- The front bumper of a floor cleaning robot slides back 6 mm on two parallel stainless rods, 130 mm apart. This part guides one rod.
- Datum: the flat steel stool that it stands on, 48 mm wide, with 85 mm of length free. The rod's axis is 22 mm above the stool. Two M4 nuts are pressed into the stool from below, 10 mm to either side of the rod's axis: the one on the robot's right is 12 mm behind the stool's front edge, the one on its left 68 mm. The guide's front face is flush with that edge.
- The rod is 7.94 mm across. A 12 mm collar ends the stroke on the guide's front face, and a 12 mm clip holds the rod at the rear face. A spring 16 mm across presses on the front face.
- A knock on one corner must push that side's rod back by 2 mm even if the other rod stays still.
- It also carries the overhanging bumper, under 2 kg.
- Dust and splashes; no grease.
- Needed: 1,000 a year.

A corner knock turns the bumper, so both rods must be able to skew. 2 mm over 130 is 0.9 degrees. A round 8.2 mm bore, 80 long, would allow only 130 × 0.26/80 = 0.4 mm before it jammed.

The way is therefore 10 mm wide and 8.2 high. Its side play of 2.06 over 80 mm gives 1.5 degrees, or 3.3 mm at the struck rod. Upright play stays at 0.26, so the bumper hardly droops.

Acetal runs dry on stainless. The block is sawn from bar to 32 × 33 × 80 mm and drilled, and the way is broached. It stands 11 mm above the rod's axis, which gives the 16 mm spring a full seat. Two 4.5 mm screw holes lie on opposite sides of the way, at opposite ends, with 2.75 mm of wall between.

The model, in FreeCAD:

```python
"""Bumper guide. The way is wider than the rod: a knock on a corner swings the bumper by up to 1.5 degrees and pushes one rod back, where round bores would jam."""

import FreeCAD as App
import Part
from FreeCAD import Vector

CLEAR = {3: 3.4, 4: 4.5, 5: 5.5, 6: 6.6, 8: 8.4, 10: 10.5, 12: 12.5, 16: 16.5}  # clearance holes
GUIDE_Y = (-290, -210)
GUIDE_W, GUIDE_H, GUIDE_RISE, GUIDE_SCREWS = 32, 33, 22, [(-10, 12), (10, 68)]

GUIDE_WAY = (10, 8.2)

length = GUIDE_Y[1] - GUIDE_Y[0]
guide = Part.makeBox(GUIDE_W, length, GUIDE_H, Vector(-GUIDE_W / 2, 0, 0))
way = Part.makeBox(GUIDE_WAY[0], length, GUIDE_WAY[1],
                   Vector(-GUIDE_WAY[0] / 2, 0, GUIDE_RISE - GUIDE_WAY[1] / 2))
guide = guide.cut(way)
for x, y in GUIDE_SCREWS:
    guide = guide.cut(Part.makeCylinder(CLEAR[4] / 2, GUIDE_H, Vector(x, y, 0)))

result = guide
Part.show(result)
```
